People near a worn lifting aid should see at a glance that it is switched on. A green LED inside the housing shows this, and the part wanted here brings its light to the surface.

- The housing has a flat facet with a 6.4 mm hole through it. The hole's centre is the datum. It lies 6.5 mm from the facet's upper edge and 5 mm from a seam at the housing's end; the part must cross neither.
- The LED is a standard 3 mm type: 5.1 mm long overall, with a 3.8 mm flange 1 mm thick at its base. It is fitted from inside and held by this part.
- The hole must stay tight to IP56 when the unit is hosed.
- The part should stand out little, as units rub against seats and racking.
- 200 are needed a year.

The part has to pass light, plug a hole and hold an LED, so I make it as one solid piece of clear green resin. Resin printing gives a clear body without a tool.

A plate of 12 × 9.5 mm covers the hole. It stops 0.5 mm short of the facet's edge and 0.25 mm short of the seam. At 0.8 mm thick with 2 mm corners, it offers little to catch on. It also overlaps the hole by at least 1.5 mm all round, which is the land for the adhesive that seals it.

Behind the plate, a 6.1 mm stem fills the 6.4 mm hole and leaves 0.15 mm round it for adhesive. The stem is 7 mm long, so the LED gets a proper seat: a blind 3.1 mm bore, 4.5 mm deep. The LED's 4.1 mm above the flange goes in fully, and the flange stops on the stem's end. The bore is 0.1 mm wider than the LED and doesn't grip it, so a drop of adhesive under the flange keeps it in. Since the bore is blind, 3.3 mm of solid resin remains between LED and weather.

The part in OpenSCAD (millimetres):

```openscad
// Status lens.

$fn = 96;

LENS = [12, 9.5];
LENS_T = 0.8;
SPOT_D = 6.4;
PIPE_L = 7;
BORE_D = 3.1;
BORE_DEPTH = 4.5;
eps = 0.01;

module rounded(length, width, radius) {
    offset(r = radius)
        square([length - 2 * radius, width - 2 * radius], center = true);
}

difference() {
    union() {
        linear_extrude(LENS_T)
            rounded(LENS[0], LENS[1], 2);
        translate([0, 0, -PIPE_L])
            cylinder(r = SPOT_D / 2 - 0.15, h = PIPE_L + LENS_T / 2);
    }
    translate([0, 0, -PIPE_L - eps])
        cylinder(d = BORE_D, h = BORE_DEPTH + eps);
}
```
